- Shields the glass side of a battery charger on a vacuum lifter from knocks when the lifter is handled or set down.
- The charger is 126 wide and stands 36 out from a shelf 4.8 thick.
- The guard mounts on two aluminium angles behind the shelf. Their flat legs, 4.8 thick, lie in one plane with the shelf's edge, from 30 to 81 mm each side of the charger's centre line, and can be tapped M4. The battery stands on the other side of these legs and reaches to within 2 mm of the shelf, so no screw may come through them.
- A knock may press 200 N on the guard's free edge.
- The glass can come within 27 mm of the mounting plane, so the guard and its fixings may take up 10 mm at most.
- Rain and site dirt; 300 a year.

A flat plate is enough, because the angles and the shelf's edge already give it a level seat. It is laser-cut from 5052-H32 sheet, 3.42 thick, and painted.

At 158 x 83 it covers the charger with 16 mm to spare on each side and 18 beyond its outer face, so a knock meets the plate first. From the shelf it stands out 54. A 200 N push on the edge gives 200 N x 54 mm / 308 mm³ = 35 MPa.

Two M4 x 8 screws hold it, 51 mm each side of the centre line, near the middle of the angles' legs. Plate and leg are 8.2 thick together, so the screws end 0.2 short of the battery; longer ones would run into its case. They are countersunk, so nothing stands proud toward the glass and the whole guard takes up only 3.4 mm. The corners are rounded to 18 mm, which leaves no sharp points.

The part in build123d (millimetres):

```python
"""Guard plate, with the origin at its centre.

z = 0 is the glass side; the face at z = 3.42 lies on the angles.
y points out from the shelf, whose outer face is at y = -12.7.
"""

from build123d import *

CLEAR = {2.5: 2.9, 3: 3.4, 4: 4.5, 5: 5.5, 6: 6.6, 8: 9, 12: 12.2, 16: 16.5}
SINK = 2.24  # ISO 10642 head, in thread diameters
battery = (151, 98, 95)
angle_t = 4.8
angle_hole = 30
angle_m = 4
angle_x = battery[0] / 2 + 1 + angle_t
guard_screw_y = 343
guard, guard_y0, guard_t, guard_r = (158, 83), 330, 3.42, 18
Z = Vector(0, 0, 1)


def aim(at, way=Z, x=None):
    return Plane(Vector(at), x_dir=x, z_dir=way).location


def sunk(m, depth=None):
    """A hole for a countersunk screw at each current location."""
    CounterSinkHole(CLEAR[m] / 2, SINK * m / 2, depth, 90)


GUARD_HOLES = [(s * (angle_x - angle_hole), guard_screw_y - guard_y0 - guard[1] / 2) for s in (1, -1)]

with BuildPart() as part:
    with BuildSketch():
        RectangleRounded(*guard, guard_r)
    extrude(amount=guard_t)
    with Locations(*[aim((x, y, 0), -Z) for x, y in GUARD_HOLES]):
        sunk(angle_m)

result = part.part
```
